A wrapping vehicle follows its load with a wheel that lies flat and rolls along the load's side; the stem is that wheel's upright axle, and a screw clamps it at the chosen height. The clamp's 25 mm bore runs from 284 to 344 mm above the floor, the wheel's middle must be adjustable from 135 to 225 mm, and its 50 mm wide hub holds a 6204 bearing (20 mm bore, inner ring 28.6 mm across) at each end with a spacer between them. The load pushes sideways on the wheel with about 125 N, the stem must not fall out or rise too far when the clamp is loosened, and 400 are made a year.

I turn the stem from free-cutting bar and zinc it. The lower 20 mm seat carries the bearings. A 28 mm collar above it is their shoulder, and its upper face also meets the clamp after 90 mm of lift, so one collar does two jobs.

Above the collar the stem is 24.8 mm, which slides in the 25 mm bore. Both ends are tapped M8. A washer below holds the wheel, and one above rests on the clamp at the lowest setting, so the stem can't drop out. The bearing seat ends 0.5 mm short of the hub, so the washer clamps the inner rings and not the shaft.

At the lowest setting the push acts 149 mm below the clamp: 125 x 149 / 1,497 mm³ = 12 MPa, which leaves plenty for knocks.

The model, in CadQuery:

```python
"""Feeler stem, upright along Z: z = 0 is the underside of the wheel's hub, 110 mm above the floor at the lowest setting."""

import math
import cadquery as cq

LEAD_IN = 0.5
PITCH = {3: 0.5, 4: 0.7, 5: 0.8, 6: 1, 8: 1.25, 10: 1.5, 12: 1.75}  # ISO 261 coarse threads
FRONT_W = 50
AXLE_D = 28
WHEEL_BEARING = (20, 28.6, 47, 14)
STEER_PLATE_LOW = 130
STEER_PLATE_T = 8
STEER_PLATE_TOP = STEER_PLATE_LOW + STEER_PLATE_T
ARM_TUBE = (40, 30, 2.5, 5)
ARM_RUNS = (405, 185, 45)
ARM_CRANK = 40
ARM_BEND_R = 90
ARM_RISE = 2 * ARM_BEND_R * (1 - math.cos(math.radians(ARM_CRANK))) + ARM_RUNS[1] * math.sin(math.radians(ARM_CRANK))
CLAMP_SIZE = (50, 50, 60)
STEM_D = 25
CLAMP_Z = STEER_PLATE_TOP + ARM_TUBE[1] / 2 + round(ARM_RISE)
FEELER_Z = 135
FEELER_RISE = 90
STEM_LOW, STEM_TOP = FEELER_Z - FRONT_W / 2, CLAMP_Z + CLAMP_SIZE[2] / 2


def turned(diameter, start, end, corners):
    """A round body along Z from start to end, with a lead-in on the edges of the chosen end faces."""
    body = cq.Workplane("XY", origin=(0, 0, start)).circle(diameter / 2).extrude(end - start)
    return body.faces(corners).edges().chamfer(LEAD_IN)


def tapped(size, depth):
    """The cutter of a blind tapped hole, up from the origin, with its core hole three pitches deeper."""
    core, drilled = (size - PITCH[size]) / 2, depth + 3 * PITCH[size]
    return (
        cq.Workplane("XZ")
        .polyline([
            (0, 0),
            (size / 2, 0),
            (size / 2, depth),
            (core, depth),
            (core, drilled),
            (0, drilled + core * math.tan(math.radians(31))),
        ])
        .close()
        .revolve(360, (0, 0), (0, 1))
    )


def make_feeler_stem():
    top, collar = STEM_TOP - STEM_LOW, CLAMP_Z - CLAMP_SIZE[2] / 2 - FEELER_RISE - STEM_LOW
    hole = tapped(8, 16)
    return (
        turned(WHEEL_BEARING[0], 0.5, FRONT_W, "<Z")
        .union(turned(AXLE_D, FRONT_W, collar, "<Z or >Z"))
        .union(turned(STEM_D - 0.2, collar, top, ">Z"))
        .cut(hole.translate((0, 0, 0.5)))
        .cut(hole.rotate((0, 0, 0), (1, 0, 0), 180).translate((0, 0, top)))
    )


result = make_feeler_stem()
```
